An elbow lever turns the piston's stroke into jaw travel in an air gripper. Its pivot is a hardened 4 mm dowel, and that axis is zero.

The piston rod stands upright, its axis 13.5 mm to one side. It is 13.93 mm across, with a neck 5.2 mm across and 5 mm high whose middle moves from 4 mm below zero to 4 mm above.

Overhead, the jaw slides horizontally. Its underside is at 5 mm, and a pocket 5 mm wide reaches up to 8.7 mm. The pocket's middle moves from 3 mm on the rod's side to 3 mm beyond the pivot.

The lever swings in a slot 5.17 mm wide, 5.8 mm deep below the pivot and 6.6 mm deep within 11 mm of the rod's axis. At 8 bar the rod pushes with 387 N and the jaw resists with 516 N. It runs greased, several times a second. Make 4,500 a year.

Travels of 8 and 6 mm call for arms of 4 : 3. With 9 and 6.75 mm, set square to each other, the lever swings 26.4° each way and both heads stay inside their openings.

The heads are 4.94 mm across, for 0.06 mm of play. Full circles would strike the rod's neck and the pocket's ceiling at mid-stroke, so each is cut off 1.4 mm past its centre.

At the ends of the stroke the long arm passes close to the rod's edge. It therefore tapers from 3.8 mm near the hub to 2.9 mm at the head. The bending stress stays nearly even: 387 × 5.07 / 12.03 = 163 MPa at the root and 152 MPa at the thin end.

The heads roll and slide under more than 1,000 MPa of contact stress. I mill the lever from flat 16MnCr5 bar and case-harden it for a hard skin on a tough core. The 4.03 mm bore and both sides, 5 mm apart, are then ground.

The model, in CadQuery:

```python
"""Lever."""

import math
import cadquery as cq

EDGE = 0.3
STROKE = 6  # of each jaw
PISTON_STROKE = 8
ROD_ARM = 9
JAW_ARM = ROD_ARM * STROKE / PISTON_STROKE
LEVER_W, HUB_D, WAIST_R, HEAD_TIP = 5, 7.5, 1.75, 1.4  # each head is cut off so far past its centre
SHANK_ROOT, SHANK_END = 3.8, 2.9  # the rod's arm tapers from hub to head
SOCKET_W, HEAD_PLAY = 5, 0.06  # the rod's neck and the jaw's pocket, which take the heads
HEAD_D = SOCKET_W - HEAD_PLAY
LEVER_BORE = 4.03


def toward(a, b, distance):
    """The point so far from a on the way to b."""
    return a + (b - a).normalized() * distance


def flank(a, b):
    """The ends of the straight flank that touches the waist arcs around a and b, on the right of the way from a to b."""
    way = (b - a).normalized()
    side = cq.Vector(way.y, -way.x) * WAIST_R
    return a + side, b + side


def flip(p):
    return cq.Vector(p.x, -p.y)


def lever_outline():
    """The jaw's arm points to +y and the rod's arm to -x. Arcs that touch hub and head form the waists."""
    to_hub, to_head = HUB_D / 2 + WAIST_R, HEAD_D / 2 + WAIST_R
    along = (to_hub**2 - to_head**2 + JAW_ARM**2) / (2 * JAW_ARM)
    beside = math.sqrt(to_hub**2 - along**2)
    root_y, end_y = SHANK_ROOT / 2 + WAIST_R, SHANK_END / 2 + WAIST_R

    # the arcs' centres
    waist, inner_waist = cq.Vector(beside, along), cq.Vector(-beside, along)
    root = cq.Vector(-math.sqrt(to_hub**2 - root_y**2), root_y)
    end = cq.Vector(-ROD_ARM + math.sqrt(to_head**2 - end_y**2), end_y)
    hub, jaw_head, rod_head = cq.Vector(0, 0), cq.Vector(0, JAW_ARM), cq.Vector(-ROD_ARM, 0)

    head_r = HEAD_D / 2
    tip = math.sqrt(head_r**2 - HEAD_TIP**2)  # half the width of a head's flat
    jaw_tip, rod_tip = JAW_ARM + HEAD_TIP, -ROD_ARM - HEAD_TIP
    shank_end, shank_root = flank(end, root)
    crook_root, crook_waist = flank(root, inner_waist)  # web between the arms
    rod_neck = toward(rod_head, end, head_r)

    return (
        cq.Workplane("XY")
        .moveTo(-tip, jaw_tip)
        .lineTo(tip, jaw_tip)
        .radiusArc(toward(jaw_head, waist, head_r), head_r)
        .radiusArc(toward(hub, waist, HUB_D / 2), -WAIST_R)
        .threePointArc((HUB_D / 2, 0), toward(hub, flip(root), HUB_D / 2))
        .radiusArc(flip(shank_root), -WAIST_R)
        .lineTo(shank_end.x, -shank_end.y)
        .radiusArc(flip(rod_neck), -WAIST_R)
        .radiusArc((rod_tip, -tip), head_r)
        .lineTo(rod_tip, tip)
        .radiusArc(rod_neck, head_r)
        .radiusArc(shank_end, -WAIST_R)
        .lineTo(shank_root.x, shank_root.y)
        .radiusArc(crook_root, -WAIST_R)
        .lineTo(crook_waist.x, crook_waist.y)
        .radiusArc(toward(jaw_head, inner_waist, head_r), -WAIST_R)
        .radiusArc((-tip, jaw_tip), head_r)
        .close()
    )


lever = (
    lever_outline()
    .extrude(LEVER_W / 2, both=True)
    .faces(">Z")
    .workplane(origin=(0, 0, 0))
    .hole(LEVER_BORE)
)
mouths = lever.edges("%CIRCLE").filter(lambda edge: edge.IsClosed())
result = mouths.chamfer(EDGE)
```
